- Four posts hold a drone's battery deck 20.0 mm above its middle plate. 2,400 are needed a year.
- Datum: the lower end face, on the post's axis.
- Below: an M3 screw enters by 5 mm through a 3.2 mm hole.
- Above: a countersunk M3 screw enters by 5.5 mm from the deck.
- A soft collar, 8 mm long with a 5.8 mm bore, is pushed over the upper end and must stay by its own grip.
- Load: up to 20 N down on one post, when the battery's plug is pushed home behind it, and constant vibration.
- Every gram counts, and grass and damp are normal.

The load is tiny: 20 N on about 21 mm² at the thread is under 1 MPa. Mass and thread life decide instead. In 6061-T6 a post weighs about 1.2 g; steel would be nearly three times that.

I turn it from drawn bar, 6 mm in diameter. That leaves 1.5 mm of wall round an M3 thread and stretches the collar by 0.1 mm a side, enough to hold it on a plain surface. No groove is needed.

A 2.5 mm hole runs right through, so one drilling serves both threads. Each end is tapped 7.5 mm deep, which takes the longer screw with 2 mm to spare. The ends are faced 20 mm apart, since the four lengths together set the deck level. Edges get a 0.25 mm chamfer, which also leads the collar on, and the part is anodised against damp.

CAD program (OpenSCAD, mm):

```openscad
// Standoff.

$fn = 96;

STANDOFF_L = 20;
STANDOFF_D = 6;
M3 = 3;
M3_CORE = 2.5;
THREAD_DEPTH = 7.5;
STANDOFF_CHAMFER = 0.25;
d = STANDOFF_D;
length = STANDOFF_L;
thread = M3;
core = M3_CORE;
eps = 0.01;

module spacer() {
    difference() {
        rotate_extrude()
            polygon([
                [0, 0],
                [d / 2 - STANDOFF_CHAMFER, 0],
                [d / 2, STANDOFF_CHAMFER],
                [d / 2, length - STANDOFF_CHAMFER],
                [d / 2 - STANDOFF_CHAMFER, length],
                [0, length]
            ]);
        translate([0, 0, -eps])
            cylinder(d = core, h = length + 2 * eps);
        for (z = [-eps, length - THREAD_DEPTH])
            translate([0, 0, z])
                cylinder(d = thread, h = THREAD_DEPTH + eps);
    }
}

spacer();
```
